This block joins a folding arm to a crop sprayer's centre frame. Measure x outward from the face where the arm's 34 mm sleeve stops, and z up from the arm's axis.

Two 3 mm plates lie on it at z = ±18. They end at x = -12 and have 4.2 mm holes at x = -34 and -19, y = ±15. Thin walls are bonded to its flanks at y = ±20.5, from x = -20.5 to -13.5.

The sleeve has a 14 mm fin above and a 14 mm keel below. A 4.95 mm hinge pin sits at x = 6.5, z = 24.5. A 5 mm lock pin with 30 mm grip goes in at x = 6.5, z = -24.5 when spread, or at x = -4.5, z = 24.5 when folded up 100°. Folded, the fin's back lands at z = 18.

The rotor lifts 55 N, 533.5 mm beyond the hinge. Leads with a 15.5 x 8 mm plug pass through. It gets wet with chemicals. We need 1,200 a year.

Thrust makes 55 N x 0.5335 m = 29 N m, so hinge and lock pin, 49 mm apart, each carry about 600 N. I mill the block from 6061 and anodise it against the chemicals.

The front narrows to 29.5 mm, which the lock pin's 30 mm grip just spans. A 14.2 mm slot for fin and keel leaves cheeks 7.65 mm thick. With 4 mm of metal beside each hole, the lugs see about 5 MPa there. The ears see more at their roots, 7.65 x 11 mm each: 300 N acting 6.5 mm above bends them to about 13 MPa. 6061-T6 yields at about 275 MPa, so fit sets their size, not strength.

The upper slot runs right through the ears, since the fin swings back between them and lands on the block's top. The lower lugs stay joined by a 5 mm web behind the keel.

A 22 x 27 mm window passes the plug, and its front edge is chamfered 1 mm where the leads bend as the arm folds. A 24 mm hole between the four bolts takes out weight. The bolt holes are a close 4.2 mm because the bolts work in shear.

The model, in CadQuery:

```python
"""Root block."""

import cadquery as cq

CLOSE = {4: 4.2, 5: 5.2}  # for bolts in shear
PLATE_GAP = 36
FOLD_X, FOLD_Z = 6.5, 24.5  # the hinge lies this far over the arm's axis, and the lock pin as far under it
FOLD_PIN_D = 5
BLOCK_L, BLOCK_W = 40, 41
BLOCK_BOLTS = [(x, y) for x in (-34, -19) for y in (-15, 15)]
WINDOW_W, WINDOW_H, WINDOW_CORNER = 22, 27, 6  # cable way
WAY_CHAMFER = 1  # where the leads bend out of block and sleeve
LIGHTENING_X, LIGHTENING_D = -26, 24
NOSE_L, NOSE_W = 12, 29.5  # the block's front, as wide as the lock pin's grip
LUG_R, LUG_CORNER, EAR_L, LUG_L, LUG_BLEND = FOLD_X, 4, 11, 5, 6
TONGUE_W, TONGUE_PLAY = 14, 0.2
LOCK_HOLE = 5.03
STOW_R = 11
HINGE = (FOLD_X, FOLD_Z)
SPREAD_LOCK = (FOLD_X, -FOLD_Z)
STOW_LOCK = (FOLD_X - STOW_R, FOLD_Z)
LUG_END = FOLD_Z + LUG_R

nose = (  # with the ears over it and the lugs under it
    cq.Workplane("XZ")
    .moveTo(-NOSE_L, -PLATE_GAP / 2)
    .lineTo(-LUG_L, -PLATE_GAP / 2)
    .lineTo(-LUG_L, -LUG_END)
    .lineTo(FOLD_X, -LUG_END)
    .threePointArc((FOLD_X + LUG_R, -FOLD_Z), (FOLD_X, -PLATE_GAP / 2))
    .lineTo(0, -PLATE_GAP / 2)
    .lineTo(0, PLATE_GAP / 2)
    .lineTo(FOLD_X, PLATE_GAP / 2)
    .threePointArc((FOLD_X + LUG_R, FOLD_Z), (FOLD_X, LUG_END))
    .lineTo(-EAR_L, LUG_END)
    .lineTo(-EAR_L, PLATE_GAP / 2)
    .lineTo(-NOSE_L, PLATE_GAP / 2)
    .close()
    .extrude(NOSE_W / 2, both=True)
)
for corner, radius in (
    ((-EAR_L, 0, LUG_END), LUG_CORNER),
    ((-LUG_L, 0, -LUG_END), LUG_CORNER),
    ((-LUG_L, 0, -PLATE_GAP / 2), LUG_BLEND),
):
    nose = nose.edges(cq.selectors.NearestToPointSelector(corner)).fillet(radius)

block = (
    cq.Workplane("XY")
    .box(BLOCK_L - NOSE_L, BLOCK_W, PLATE_GAP, centered=(False, True, True))
    .translate((-BLOCK_L, 0, 0))
    .union(nose)
)

# forks for the sleeve's fin and keel
fork = cq.Workplane("XY").box(BLOCK_L, TONGUE_W + TONGUE_PLAY, 2 * LUG_R, centered=(False, True, True))
block = block.cut(fork.translate((-EAR_L, 0, FOLD_Z))).cut(fork.translate((0, 0, -FOLD_Z)))

window = (
    cq.Workplane("XY")
    .box(BLOCK_L, WINDOW_W, WINDOW_H, centered=(False, True, True))
    .edges("|X")
    .fillet(WINDOW_CORNER)
    .translate((-BLOCK_L, 0, 0))
)
block = (
    block.cut(window)
    .edges(
        cq.selectors.BoxSelector(
            (-0.1, -WINDOW_W / 2 - 0.5, -WINDOW_H / 2 - 0.5),
            (0.1, WINDOW_W / 2 + 0.5, WINDOW_H / 2 + 0.5),
            boundingbox=True,
        )
    )
    .chamfer(WAY_CHAMFER)
)

lightening = cq.Workplane("XY").center(LIGHTENING_X, 0).circle(LIGHTENING_D / 2).extrude(PLATE_GAP, both=True)
bolts = cq.Workplane("XY").pushPoints(BLOCK_BOLTS).circle(CLOSE[4] / 2).extrude(PLATE_GAP, both=True)
hinge_hole = cq.Workplane("XZ").pushPoints([HINGE]).circle(FOLD_PIN_D / 2).extrude(BLOCK_W, both=True)
lock_holes = (
    cq.Workplane("XZ").pushPoints([SPREAD_LOCK, STOW_LOCK]).circle(LOCK_HOLE / 2).extrude(BLOCK_W, both=True)
)

result = block.cut(lightening).cut(bolts).cut(hinge_hole).cut(lock_holes)
```
